- Dark window in the front of a robot's skirt, which hides four sensors and lets them work.
- Positions are seen from the front: height above the floor, and distance from the centre line.
- The skirt has a recess for it, 262 × 71 mm with round ends and sides that open outward by 0.6°, middle at height 570, 1.5 deep, with a 6 mm ledge round an opening. The skirt's outside radius is 218 at height 550 and 203 at 600.
- An infrared lidar scans at about height 585, on the centre line.
- A colour and depth camera has four 7 mm lenses at height 553, spread over 51 mm.
- Two ultrasonic sensors, 102 to each side at height 570, look 30° outward. Each has two 13 mm discs, 20 apart, in a plane 203 from the skirt's axis.
- Indoors; wiped with cleaner, touched by visitors.
- Yearly need: 1,000.

Each sensor needs something different from the pane. Ultrasound doesn't pass a solid sheet, so both sonars get open ports, 38 × 16 mm. The colour camera needs visible light, which a dark pane blocks, so it looks through a 67 × 17 mm opening. The lidar uses infrared only and can stay behind the pane.

That settles the material: polycarbonate, dyed black but clear to infrared. It is injection moulded, because it has to follow the skirt's double curve.

The pane is about 2 mm thick and stands 0.5 mm proud of the skirt. A gap of 0.3 mm runs round its edge. It is glued to the ledge, so no screws show. In front of the lidar a shallow recess, 53 × 19 mm and 0.6 deep, looks like a port but leaves about 1.4 mm of closed pane. A groove about 2 mm wide frames the two middle ports. The ports run straight back with 0.6° of draft, so the mould needs no slides for them.

The middles of the sonar ports lie 104 mm from the centre line, a little farther out than the sonars. The outer disc looks 30° outward, and its straight view leaves the pane up to 120.5 mm from the centre line. A port only 101 mm out would end at 120.1, so that the pane's edge would cover about 0.4 mm of that view and more of the spreading sound. At 104 mm the port ends at 123.1, which leaves 2.6 mm for the sound to spread, and it still lies inside the skirt's opening.

The model, in CadQuery:

```python
"""Sensor window."""

import math
import cadquery as cq

SEAM = 0.3
SKIRT = [(260.5, 213), (255.5, 300), (245.5, 400), (233, 480), (218, 550), (203, 600), (187, 640)]
WINDOW, WINDOW_Z, LEDGE = (262, 70), 570, 1.5
WINDOW_PORTS = [(0, 586, 52, 18, 5), (0, 553, 66, 16, 5), (-104, 570, 38, 16, 8), (104, 570, 38, 16, 8)]  # lidar, depth camera and two sonars, which look outward
WINDOW_FRAME = (80, 58, 9)  # a groove runs round the two middle ports


def oblong(w, h, r, x, z, depth, grow=0):
    """A closed wire round a rectangle with round corners, moved outward by grow."""
    a, b, r = w / 2 + grow, h / 2 + grow, r + grow
    c = r * (1 - math.sqrt(0.5))
    wire = (
        cq.Workplane("XZ", origin=(x, -depth, z))
        .moveTo(-a, r - b)
        .threePointArc((c - a, c - b), (r - a, -b))
        .lineTo(a - r, -b)
        .threePointArc((a - c, c - b), (a, r - b))
    )
    if b - r > 1e-6:
        wire = wire.lineTo(a, b - r)
    return (
        wire.threePointArc((a - c, b - c), (a - r, b))
        .lineTo(r - a, b)
        .threePointArc((c - a, b - c), (-a, b - r))
        .close()
        .val()
    )


def prism(w, h, r, x, z, start, end, draft, grow=0):
    """An oblong drawn toward the viewer from start to end; it widens on the way by the draft angle."""
    spread = (end - start) * math.tan(math.radians(draft))
    wires = [oblong(w, h, r, x, z, start, grow), oblong(w, h, r, x, z, end, grow + spread)]
    return cq.Workplane(obj=cq.Solid.makeLoft(wires, True))


def bell(inset=0.0):
    """The skirt as a solid, or the room that lies inset inside it."""
    line = [(r - inset * 1.03, z) for r, z in SKIRT[:-1]] + [(SKIRT[-1][0] - inset * 0.7, SKIRT[-1][1] - inset)]
    return (
        cq.Workplane("XZ")
        .moveTo(*line[0])
        .spline(line[1:], includeCurrent=True)
        .lineTo(0, line[-1][1])
        .lineTo(0, line[0][1])
        .close()
        .revolve(360, (0, 0, 0), (0, 1, 0))
    )


def window_prism(grow=0, reach=340):
    return prism(*WINDOW, WINDOW[1] / 2, 0, WINDOW_Z, 145, reach, 0.6, grow)


def window_ports():
    """The first is only a shallow recess: the lidar looks through the pane, which passes infrared."""
    recess, *through = [prism(w, h, r, x, z, 165, 240, 0.6) for x, z, w, h, r in WINDOW_PORTS]
    frame = [prism(*WINDOW_FRAME, 0, WINDOW_Z, 195, 230, s * 0.6, s * 0.8) for s in (1, -1)]
    ports = recess.cut(bell(0.1)).add(frame[0].cut(frame[1]).cut(bell(0.1)))
    for port in through:
        ports = ports.add(port)
    return ports


result = window_prism(-SEAM).intersect(bell(-0.5)).cut(bell(LEDGE)).cut(window_ports())
```
